The thin stainless bellows of a vacuum interrupter needs a cover that moves with the contact stem and keeps hot metal from the arc off its folds; at three a breaker, that is 900 a year. The datum is a shoulder on the stem, which is Ø40 on the side of the Ø76 contact and Ø32 on the bellows' side; the bellows, Ø60 outside and Ø46 inside, is 80 mm long when open, ends on this part and has air inside and vacuum outside. With the contacts open, a fixed shield at another potential surrounds the stem with a Ø93 mouth that begins 15.5 mm from the shoulder on the bellows' side, and the stem moves 20 mm away from the bellows at about 1.2 m/s to close; all joints are made in a vacuum furnace.

One cup does two jobs here: its floor closes the bellows' end against the stem, and its wall shades the folds.

The floor has a Ø32.1 hole, 0.05 mm clear of the stem all round for the braze, and rests against the Ø40 shoulder. It is part of the vacuum's wall, so it has no other opening. The air's push on it is small: π/4 × (53² – 32²) × 0.1 MPa = 140 N, which 1.5 mm of steel carries easily.

The wall is Ø74 outside and the cup 40 mm deep, so it covers 38.5 mm of the bellows, nearly half its open length. Inside, 5.5 mm remain round the folds. Outside, it stays within the shadow of the Ø76 contact and leaves 9.5 mm to the fixed shield's mouth.

304L expands like the stainless bellows when they are brazed together. The cup is round and thin, so it is spun from sheet, in two stages.

The model, in CadQuery:

```python
"""Bellows shield."""

import cadquery as cq

SHIELD_T = 1.5
BELLOWS = (60, 46, 80)
STEM_D = 32

bore_r = STEM_D / 2 + 0.05
outer_r = BELLOWS[0] / 2 + 7
height = 40
bend_r = 3 * SHIELD_T  # inside of the bend
bend_outer = bend_r + SHIELD_T

result = (
    cq.Workplane("XZ")
    .moveTo(bore_r, 0)
    .lineTo(outer_r - bend_outer, 0)
    .tangentArcPoint((outer_r, bend_outer), relative=False)
    .lineTo(outer_r, height)
    .lineTo(outer_r - SHIELD_T, height)
    .lineTo(outer_r - SHIELD_T, bend_outer)
    .tangentArcPoint((outer_r - bend_outer, SHIELD_T), relative=False)
    .lineTo(bore_r, SHIELD_T)
    .close()
    .revolve(360, (0, 0, 0), (0, 1, 0))
)
```
